In a robot joint, cable bundles come up a turning tube and go to sockets on a standing circuit board. This part leads and holds them. z = 0 is the encoder board below, on the joint's axis.

- Drive board: underside at z = 6, top at 7.6, on hexagon spacers (5 mm across flats) at x = 29, y = ±29. Opening: x = ±6.5, y = −19 to 26.
- Encoder board: two 3 mm dowels stand 0.4 mm out of its top at x = 0, y = ±41.
- Tube: ends at z = 3.4, liner bore 12 mm; a 28 mm lock nut turns with it, ±360°.
- Bundles: one of 6 mm toward +y, two of 3 mm toward −y, bent to no less than three diameters. Each must be tied before its plug.
- A 6 mm and a 3 mm bundle go down beside the 91 mm motor, at (60.5, −6.5) and (58, 17.5), and are held near z = −17.
- A metal plate fills the space behind x = −17.5.
- No bundle may touch steel or board edge. Insulating.
- 600 a year.

Saddles, hooks and clips point in three directions. A mould would need several slides, so I print the carrier from PA12 powder, which also insulates.

A 2 mm ring lies between the two boards, cut off at x = −14.5 to clear the metal plate. Four posts on it stand 5.8 mm high in the 6 mm gap, and two of them surround the spacers. The carrier is therefore captive and needs no screws.

A roof 1.5 mm thick covers the turning nut. Its mouth is 11.4 mm wide, smaller than the liner's bore, and flares upward, so the bundles leave over a smooth lip that stands still.

Three fingers rise through the board's opening. Their saddles have radii of 15.1 and 7.6 mm, which bend the bundles' centre lines to just over three diameters. Each ends in a tongue 6 mm long, with a nib that keeps the cable tie on.

A thin apron drops beside the motor, 0.2 mm clear of it. Its clips are 6.6 and 3.6 mm wide, with narrower mouths that the bundles snap through.

CAD program (CadQuery, mm):

```python
"""Large board carrier. z runs from the joint's output face: the brief's z = 0, the top of the encoder board, is z = 161.6 here."""

import math
import cadquery as cq

CLEAR = {3: 3.4}
FLANGE_DISC = 8
ADAPTER = 9
MOTOR_BACK = 9
MOTOR_BEARING = 7
BRAKE_FLANGE = 3
POST = 20
POSTS = 4
HEAD_PIN = (3, 30)
BOARD = 1.6
CARRIER = 6
CARRIER_RING = 2
AIR_GAP = 0.7

# base and elbow: size 32 strain wave set, 85 x 30 motor
bearing_width, web, ring, gear_width = 15, 8, 18, 20
stack, stack_gap, winding = 30, 3, 7
tube_bore, nut_size = 14, (28, 5)
post_circle = 82
power_lane, thin_lane, power_arch, thin_arch = 0.8, (3, -2.7), 8, 4
clips = ((60.5, -6.5), (58, 17.5))
power = 6
wrist_power = 3
BUS = 3

# height of each layer of the drive
gear_z = FLANGE_DISC + 1 + bearing_width + web + ring
motor_z = gear_z + gear_width + ADAPTER
stack_z = motor_z + 1 + MOTOR_BEARING + stack_gap
wall_z = stack_z + stack + winding + 1
reader_z = wall_z + MOTOR_BACK + BRAKE_FLANGE + POST
tube_end = reader_z - AIR_GAP + nut_size[1] + 0.7
board_top = reader_z + BOARD + CARRIER + BOARD

LINER_WALL = 1
# the carrier's roof over the tube's end; its lip lies above the liner and reaches 0.3 further in than the bore
HAT_WALL, HAT_GAP, HAT_LIP, HAT_FLARE = 1.5, 0.5, 0.3, 1.2
# what a bundle is tied to
TONGUE_LENGTH, TONGUE_THICK, TONGUE_NIB = 6, 2.5, (2, 1)
HEAT_PLATE_INNER = -17.5
GUIDE_DROP, GUIDE_HEIGHT, SPACER_ROOM, CARRIER_FEET = 20, 6, 6.2, [(-9, 31), (-9, -31)]


def circle_of(d, count, start=0):
    angles = [math.radians(start + 360 * k / count) for k in range(count)]
    return [(d / 2 * math.cos(a), d / 2 * math.sin(a)) for a in angles]


def top(z):
    return cq.Workplane("XY", origin=(0, 0, z))


def bend_radius(d):
    return 3 * d + 0.1


def finger(d, x, y, side, arch, z):
    """Rises from z, carries a lane's bundle round its bend, and ends in a tongue."""
    bend = bend_radius(d)
    saddle = bend - d / 2
    foot = z - arch
    (nib, hook), end, face, back = TONGUE_NIB, TONGUE_LENGTH, -d / 2, -d / 2 - TONGUE_THICK
    # x runs along the bundle, and the tongue lies toward -y
    plane = cq.Plane(origin=(x, y + side * bend, arch), xDir=(0, side, 0), normal=(side, 0, 0))
    return (
        cq.Workplane(plane)
        .moveTo(-math.sqrt(saddle**2 - (foot + bend) ** 2), foot)
        .threePointArc((-saddle * math.sqrt(0.5), saddle * math.sqrt(0.5) - bend), (0, face))
        .lineTo(end, face)
        .lineTo(end, back - hook)
        .lineTo(end - nib, back - hook)
        .lineTo(end - nib, back)
        .lineTo(0, back)
        .lineTo(0, foot)
        .close()
        .extrude(d / 2, both=True)
    )


z, r, hat, nut = reader_z + BOARD, post_circle / 2 + 4, tube_end + HAT_GAP, nut_size[0] + 2
lip = tube_bore / 2 - LINER_WALL - HAT_LIP
spacers = [p for p in circle_of(post_circle, POSTS, 45) if p[0] > 0]
low, high = clips[0][1] - power / 2 - 2, clips[1][1] + BUS / 2 + 2

# ring; the heat plate lies behind it
back_edge = HEAT_PLATE_INNER + 2 * HAT_WALL
part = (
    top(z)
    .circle(r + 2.5)
    .extrude(CARRIER_RING)
    .intersect(
        cq.Workplane("XY", origin=(back_edge, 0, z - 1))
        .box(3 * r, 3 * r, CARRIER_RING + 2, centered=(False, True, False))
    )
)

# hat over the tube's nut, and the spacers
part = (
    part.union(top(z).circle(nut / 2 + HAT_WALL).extrude(hat + HAT_WALL - z))
    .cut(top(z).circle(nut / 2).extrude(hat - z))
    .union(top(z).pushPoints(spacers + CARRIER_FEET).circle(SPACER_ROOM / 2 + 1.5).extrude(CARRIER - 0.2))
)

# the ways from the end of the cable tube: of the power bundle, the bus, and the wrists' supply
thin_x, thin_y = thin_lane
for d, x, y, side, arch in (
    (power, 0, power_lane, 1, board_top + power_arch),
    (BUS, -thin_x, thin_y, -1, board_top + thin_arch),
    (wrist_power, thin_x, thin_y, -1, board_top + thin_arch),
):
    part = part.union(finger(d, x, y, side, arch, hat))

# mouth, with a rounded lip
round_lip = HAT_FLARE - 0.1
mouth_top = board_top + power
mouth = (
    cq.Workplane("XZ")
    .moveTo(0, hat)
    .lineTo(lip, hat)
    .lineTo(lip, hat + HAT_WALL - round_lip)
    .threePointArc(
        (lip + round_lip * (1 - math.sqrt(0.5)), hat + HAT_WALL - round_lip * (1 - math.sqrt(0.5))),
        (lip + round_lip, hat + HAT_WALL),
    )
    .lineTo(lip + HAT_FLARE, hat + HAT_WALL)
    .lineTo(lip + HAT_FLARE, mouth_top)
    .lineTo(0, mouth_top)
    .close()
    .revolve(360, (0, 0, 0), (0, 1, 0))
)
part = part.cut(mouth)

# cable guide
guide_z = z - GUIDE_DROP
for out, drop in ((clips[0][0] + power / 2 + 2.5, GUIDE_HEIGHT), (r + 2.5, GUIDE_DROP + CARRIER_RING)):
    guide = (
        top(guide_z)
        .circle(out)
        .circle(r + 0.7)
        .extrude(drop)
        .intersect(cq.Workplane("XY", origin=(0, low, guide_z)).box(4 * r, high - low, drop, centered=False))
    )
    for (x, y), d in zip(clips, (power, BUS)):
        clip = cq.Workplane("XY", origin=(x, y, guide_z))
        guide = guide.cut(clip.circle(d / 2 + 0.3).extrude(drop)).cut(
            cq.Workplane("XY", origin=(x, y, guide_z)).box(10, 0.75 * d, drop, centered=(False, True, False))
        )
    part = part.union(guide)

# holes for the spacers and the head pins
part = part.cut(top(z).pushPoints(spacers).circle(SPACER_ROOM / 2).extrude(CARRIER)).cut(
    top(z).pushPoints(circle_of(post_circle, 2, 90)).circle(CLEAR[HEAD_PIN[0]] / 2).extrude(CARRIER)
)

result = part
```
